This piece links a toy robot's last gear to its shaft and left cam: it must carry 0.11 N m, slip at 0.25 to 0.3 N m when a cam is held, and slip more easily backwards. From the shaft's shoulder at 0, the shaft's 3 mm square end, lacking its top rear corner, is 6.5 mm long; the gear is a drum 12 mm across inside, from 1.2 to 8 mm, with twelve notches 0.7 mm deep that have radial driving flanks and long ramps facing them, it drives anticlockwise as seen from the cam, and its web has a 6.4 mm hole. The housing's inner face is at 8.8 mm, with an 8.6 mm bore through to 11.9 mm, and the cam's socket, 7.2 mm round with flats 2.4 mm above and 3 mm ahead, runs from 12.4 to 19.4 mm with a window below at 16.55 to 17.9 mm, 5 mm wide, which must hold the cam; 50,000 a year.

Springs, bearing and snap in one piece call for acetal, which bends often without tiring and runs dry if the grease is gone.

Three arms curve round inside the drum for 88 degrees from their spokes, tapering from 1.6 to 1 mm, each with a pawl 0.7 mm high that reaches 0.6 mm into a notch. The drum pulls the pawls away from the arms' roots. That curls the arms inward, and at the slip torque the pawls leave the notches. At 0.27 N m each pawl carries 270 / (3 × 6.3) = 14 N. The exact torque needs testing, since 0.1 mm on a diameter shifts it. Backwards, the notches' long ramps press the pawls inward early.

The spokes also centre the drum, and their ends take the thrust against the housing. An 8.4 mm journal follows. The outer end has flats at 2.3 and 2.9 mm for the cam, and a tongue 1.7 mm thick over a 0.75 mm slot, whose barb snaps into the window. The square socket is 0.02 mm tight a side.

The part in CadQuery (millimetres):

```python
"""Clutch coupler."""

from math import atan2, cos, degrees, hypot, radians, sin, sqrt, tan
import cadquery as cq

DRAFT = 0.6
SEAT_DRAFT = 0.55  # in bores and on plugs
WALL = 1.2
PRESS = 0.02
LEAD_IN = 0.4
FIT = 0.1  # a side, on plugs and bearings
PLAY = 0.2  # end play, and room past the gate at the tip
VESTIGE = 0.5
CAM_X = 19.5
CAM_WINDOW = 1.35
CASE_X = 11.6
CASE_IN = CASE_X - WALL
PAD_X = 13.5
RIB = 1
OUTPUT_X = (1.6, 9.6)
LAND = 6.5
SQUARE = 3
SQUARE_EDGE = 0.2
SQUARE_CORNER = 0.9
COUPLER_END, FLANGE_R, JOURNAL_R, THRUST_X, DRIVE_R, DRIVE_FLATS = 21, 5.4, 4.2, CASE_IN - PLAY, 3.5, (2.3, 2.9)
TONGUE_ROOT, TONGUE_W, TONGUE_T, TONGUE_SLOT, TONGUE_BARB, TONGUE_CATCH = 12.1, 4.6, 1.7, 0.75, 0.55, 78
TONGUE_FLOOR = TONGUE_T + TONGUE_SLOT - DRIVE_R + FIT / 2
COUPLER_TIP = COUPLER_END - PLAY - VESTIGE  # its gate stays clear of the floor of the cam's socket
DRUM_R = 6
DRUM_WEB = 1.2
PAWLS = 3
PAWL_H = 0.6
PAWL_LAND = 4
PAWL_END = 8
CLUTCH_X, CLUTCH_HUB_R, SPOKE_W, ARM_SWEEP, ARM_T = (OUTPUT_X[0] + DRUM_WEB + FIT, 9.8), 3.2, 1.9, 88, (1.6, 1.05, 1)  # an arm's root, middle and tip
CLUTCH_FILLET = 0.55


def side(x):
    """The workplane across the robot at x; its axes are y and z."""
    return cq.Workplane("YZ", origin=(x, 0, 0))


def polar(r, angle, centre=(0, 0)):
    return centre[0] + r * cos(radians(angle)), centre[1] + r * sin(radians(angle))


def drawn_disc(x, end, radius, angle=DRAFT):
    """A disc at x extruded to end with draft: it narrows on the way."""
    height = abs(end - x)
    way = cq.Vector(1 if end > x else -1, 0, 0)
    cone = cq.Solid.makeCone(radius, radius - height * tan(radians(angle)), height, cq.Vector(x, 0, 0), way)
    return cq.Workplane(obj=cone)


def square_corners(grow=0):
    """The section of the cam shaft's ends: a square that lacks one corner, so that each coupler goes on in one position only."""
    half = SQUARE / 2 + grow
    edge, key = half - SQUARE_EDGE, half - SQUARE_CORNER
    return [(-half, -edge), (-edge, -half), (edge, -half), (half, -edge), (half, key), (key, half), (-edge, half), (-half, edge)]


def shaft_socket(mouth, floor):
    """The press seat for one end of the cam shaft, with its lead-in."""
    lead_in = (
        side(mouth).polyline(square_corners(0.3)).close()
        .workplane(offset=LEAD_IN).polyline(square_corners(-PRESS)).close()
        .loft(ruled=True)
    )
    return lead_in.union(side(mouth).polyline(square_corners(-PRESS)).close().extrude(floor - mouth))


def coupler_tongue():
    """It snaps into the cam's window at a push of 25 N, and lets go at a pull of about 50 N: a foot comes off first."""
    back, crest, catch = DRIVE_R - FIT / 2, DRIVE_R + FIT + TONGUE_BARB, CAM_X - CAM_WINDOW
    edge = catch + (crest - back) / tan(radians(TONGUE_CATCH))
    section = [(TONGUE_ROOT, 0), (CAM_X - FIT / 2, 0), (CAM_X - FIT / 2, back), (edge + 0.15, crest), (edge, crest), (catch, back), (TONGUE_ROOT, back)]
    strip = side(0).center(0, (TONGUE_T - 3 * back) / 2).rect(TONGUE_W, TONGUE_T + back).extrude(CAM_X)
    return cq.Workplane("XY").polyline(section).close().revolve(360, (0, 0, 0), (1, 0, 0)).intersect(strip)


def drive_end():
    """A coupler's end. Its two unlike flats take a cam in one position only, and not the cam of the other side"""
    top, ahead = DRIVE_FLATS
    top_half, ahead_half = sqrt(DRIVE_R**2 - top**2), sqrt(DRIVE_R**2 - ahead**2)
    corner = (degrees(atan2(top, -top_half)) + degrees(atan2(ahead_half, -ahead))) / 2
    return (
        side(PAD_X)
        .moveTo(-ahead, -ahead_half)
        .lineTo(-ahead, ahead_half)
        .threePointArc(polar(DRIVE_R, corner), (-top_half, top))
        .lineTo(top_half, top)
        .threePointArc(polar(DRIVE_R, -45), (-ahead, -ahead_half))
        .close()
        .extrude(COUPLER_TIP - PAD_X)
        .faces(">X").edges().chamfer(LEAD_IN)
    )


def coupler_end(start):
    """The journal from start on, and the keyed end for the left cam, with a sprung tongue opposite the wide flat."""
    journal = drawn_disc(start, PAD_X + 0.3, JOURNAL_R, SEAT_DRAFT).faces(">X").edges().chamfer(0.2)
    room = (
        side(TONGUE_ROOT)
        .center(0, (TONGUE_FLOOR - FLANGE_R) / 2)
        .rect(2 * FLANGE_R, TONGUE_FLOOR + FLANGE_R)
        .extrude(COUPLER_END)
    )
    return journal.union(drive_end()).cut(room).union(coupler_tongue())


def spokes(x, end):
    """The spokes that carry the clutch's arms; they also centre the drum, and their ends take the thrust."""
    star = side(x).circle(CLUTCH_HUB_R).extrude(end - x)
    spoke = side(x).center(DRUM_R, 0).rect(2 * DRUM_R, SPOKE_W).extrude(end - x)
    for i in range(PAWLS):
        star = star.union(spoke.rotate((0, 0, 0), (1, 0, 0), i * 360 / PAWLS))
    return star.intersect(side(x).circle(DRUM_R - FIT).extrude(end - x))


def pocket_outline(x, grow=0):
    """The room between an arm, its spoke at angle 0, the hub and the next spoke, with rounded corners."""
    outer, (root_t, middle_t, tip_t) = DRUM_R - FIT, ARM_T
    pitch, tip = 360 / PAWLS, ARM_SWEEP + PAWL_END
    inside = cq.Edge.makeThreePointArc(
        cq.Vector(*polar(outer - root_t, 0)),
        cq.Vector(*polar(outer - middle_t, tip / 2)),
        cq.Vector(*polar(outer - tip_t, tip)),
    )
    centre, arm_r = inside.arcCenter().toTuple()[:2], inside.radius()

    def across(point):
        """The same point at the next spoke, mirrored."""
        return polar(hypot(*point), pitch - degrees(atan2(point[1], point[0])))

    # centres of the fillets at the hub and at the arm
    level = SPOKE_W / 2 + CLUTCH_FILLET
    at_hub = (sqrt((CLUTCH_HUB_R + CLUTCH_FILLET) ** 2 - level**2), level)
    at_arm = (centre[0] + sqrt((arm_r - CLUTCH_FILLET) ** 2 - (level - centre[1]) ** 2), level)
    hub_angle = degrees(atan2(at_hub[1], at_hub[0]))
    arm_angle = degrees(atan2(at_arm[1] - centre[1], at_arm[0] - centre[0]))

    fillet_r, hub_r, arm_r, half = CLUTCH_FILLET + grow, CLUTCH_HUB_R - grow, arm_r + grow, SPOKE_W / 2 - grow
    past_tip = tip + 6
    hub_start = polar(hub_r, hub_angle)
    hub_middle = polar(fillet_r, (hub_angle - 270) / 2, at_hub)
    return (
        side(x)
        .moveTo(*polar(arm_r, past_tip, centre))
        .threePointArc(polar(arm_r, (past_tip + arm_angle) / 2, centre), polar(arm_r, arm_angle, centre))
        .threePointArc(polar(fillet_r, (arm_angle - 90) / 2, at_arm), (at_arm[0], half))
        .lineTo(at_hub[0], half)
        .threePointArc(hub_middle, hub_start)
        .threePointArc(polar(hub_r, pitch / 2), across(hub_start))
        .threePointArc(across(hub_middle), across((at_hub[0], half)))
        .lineTo(*across((2 * DRUM_R, half)))
        .close()
        .val()
    )


def clutch(x, end):
    """Hub, spokes and three tapering arms, each with a pawl at its tip. The first spoke is at angle 0."""
    outer, crest = DRUM_R - FIT, DRUM_R + PAWL_H
    tip = ARM_SWEEP + PAWL_END
    grow = abs(end - x) * tan(radians(SEAT_DRAFT))
    pocket = cq.Workplane(obj=cq.Solid.makeLoft([pocket_outline(x), pocket_outline(end, grow)], True))
    # the gap from the arm's tip towards the next spoke
    gap = (
        side(x)
        .polyline([polar(4.5, tip), polar(7, tip), polar(7, tip + 10), polar(4.5, tip + 10)])
        .close()
        .extrude(end - x, taper=-SEAT_DRAFT)
    )
    pawl = (
        side(x)
        .polyline([
            polar(outer - 0.5, ARM_SWEEP),
            polar(crest, ARM_SWEEP),
            polar(crest, ARM_SWEEP + PAWL_LAND),
            polar(outer, tip),
            polar(outer - 0.5, tip),
        ])
        .close()
        .extrude(end - x, taper=SEAT_DRAFT)
    )
    body = drawn_disc(x, end, outer, SEAT_DRAFT)
    turns = [i * 360 / PAWLS for i in range(PAWLS)]
    for turn in turns:
        body = body.cut(pocket.rotate((0, 0, 0), (1, 0, 0), turn))
        body = body.cut(gap.rotate((0, 0, 0), (1, 0, 0), turn))
    for turn in turns:
        body = body.union(pawl.rotate((0, 0, 0), (1, 0, 0), turn))
    return body


def make_clutch_coupler():
    """The left end of the cam shaft. Its pawls jump the drum's notches at 0.25 to 0.3 N m, and at a fraction of that the other way round.
    x runs to the robot's left, with the shaft's shoulder at 1.6 and not at 0; y runs to the back, and z up."""
    (start, end), mouth, floor = CLUTCH_X, OUTPUT_X[0], OUTPUT_X[0] + LAND + FIT
    hub = drawn_disc(end, mouth, CLUTCH_HUB_R - 0.01, SEAT_DRAFT).faces("<X").edges().chamfer(0.3)
    return (
        clutch(end, start)
        .union(spokes(end, THRUST_X))
        .rotate((0, 0, 0), (1, 0, 0), -ARM_SWEEP)
        .union(hub)
        .union(coupler_end(end))
        .cut(shaft_socket(mouth, floor))
        .cut(drawn_disc(floor, TONGUE_ROOT - RIB, SQUARE / 2 - 0.1))
    )


result = make_clutch_coupler()
```
